Design the larger pulley of a belt stage inside a flat joint drive. It turns the reducer's input shaft.

- Belt: HTD, 5 mm pitch, 9 wide, running 1.2 to 10.2 above the shaft's shoulder. The pulley needs 30 teeth.
- The small pulley guides the belt on the shoulder's side only; this one must guide it on the other.
- Shaft: 10 mm seat, ending 7.7 above the shoulder; key 3 x 3 x 6, 1.2 proud of the seat.
- An M3 button screw with a 15 x 1 washer holds the pulley; their stack is 2.7 high.
- A fixed cover plate lies 11.9 above the shoulder.
- Peak torque 1.8 N m at up to 2000 rpm, reversing with each step.
- Dry, closed housing.
- 160 a year.

The height is the tight part: belt, guide and screw head must all fit under a plate at 11.9 mm. The toothed rim is 10.4 high, and a 1 mm flange, 52 across, tops it at 11.4. That leaves 0.5 mm to the plate. There is no lower flange, since the other pulley guides that edge.

The hub is 7.9 mm long, 0.2 more than the shaft's seat, so the washer pulls it onto the shoulder. Screw and washer sit in a 16 mm recess, 3.5 deep, below the flange's face.

At the key, 1.8 N m is 360 N. On the 3 mm of straight flank and 1.2 mm of height that is 100 MPa, which 7075 aluminium carries. Teeth, bore and six 8.5 mm lightening windows are milled in one set-up, so the teeth run true to the bore. The keyway is broached.

The model, in build123d:

```python
"""Input pulley. Z is the shaft's axis: the shaft's shoulder lies at z = 45.6 (SEAT_Z), the cover plate at 57.5 (RIM_Z)."""

import math
from build123d import *

DRIVE_T = 60
PLATE_T = 2.5
RIM_Z = DRIVE_T - PLATE_T
BELT_PITCH = 5
INPUT_TEETH = 30
SEAT_D = 10
SEAT_Z = 45.6
HUB_Z = 53.5
KEY_W = 3
HUB_KEYWAY = 1.4
UP = (0, 0, 1)
FOOTED = (Align.CENTER, Align.CENTER, Align.MIN)


def polar(radius, angle, centre=(0, 0)):
    return (centre[0] + radius * math.cos(math.radians(angle)), centre[1] + radius * math.sin(math.radians(angle)))


def bolt_circle(radius, count, start=0, centre=(0, 0)):
    return [polar(radius, start + 360 * k / count, centre) for k in range(count)]


def facing(at, way):
    """A place at a point, with its z along a direction."""
    return Plane(origin=at, z_dir=way).location


def level(z):
    return Plane.XY.offset(z)


def field(x0, x1, y0, y1, radius=0, mode=Mode.ADD):
    """A rectangle between two corners, in the sketch at hand."""
    with Locations(((x0 + x1) / 2, (y0 + y1) / 2)):
        if radius:
            RectangleRounded(abs(x1 - x0), abs(y1 - y0), radius, mode=mode)
        else:
            Rectangle(abs(x1 - x0), abs(y1 - y0), mode=mode)


def slab(x0, x1, y0, y1, z0, z1, radius=0, mode=Mode.ADD):
    """A block or pocket with rounded upright corners, in the part at hand."""
    with BuildSketch(level(min(z0, z1))) as plan:
        field(x0, x1, y0, y1, radius)
    extrude(plan.sketch, abs(z1 - z0), mode=mode)


def rounds(spots, diameter, z0, z1, mode=Mode.ADD):
    with Locations(*[(x, y, min(z0, z1)) for x, y in spots]):
        Cylinder(diameter / 2, abs(z1 - z0), align=FOOTED, mode=mode)


def funnels(mouths, way, diameter, width):
    """A 45 degree chamfer at the mouth of each hole."""
    with Locations(*[facing(at, way) for at in mouths]):
        Cone(diameter / 2 + width, diameter / 2, width, align=FOOTED, mode=Mode.SUBTRACT)


def at_z(spots, z):
    return [(x, y, z) for x, y in spots]


AXIS = [(0, 0)]


def pulley_radius(teeth):
    return teeth * BELT_PITCH / math.tau - 0.57     # HTD 5M: the pitch line lies 0.57 above the tips


teeth = INPUT_TEETH
toothed = (SEAT_Z, 56)
flange = (56, 57)
windows = bolt_circle(14.5, 6, 30)

tip = pulley_radius(teeth)
with BuildPart() as wheel:
    with BuildSketch(level(toothed[0])):
        Circle(tip)
        with PolarLocations(tip, teeth):
            SlotOverall(4.3, 3.2, mode=Mode.SUBTRACT)
    extrude(amount=toothed[1] - toothed[0])
    rounds(AXIS, 2 * round(tip + 2.5), *flange)
    rounds(AXIS, SEAT_D, SEAT_Z, HUB_Z, Mode.SUBTRACT)
    funnels(at_z(AXIS, SEAT_Z), UP, SEAT_D, 0.3)
    rounds(AXIS, 16, HUB_Z, RIM_Z, Mode.SUBTRACT)
    if windows:
        rounds(windows, 8.5, SEAT_Z, RIM_Z, Mode.SUBTRACT)
    slab(0, SEAT_D / 2 + HUB_KEYWAY, -KEY_W / 2, KEY_W / 2, SEAT_Z, HUB_Z, mode=Mode.SUBTRACT)

result = wheel.part
```
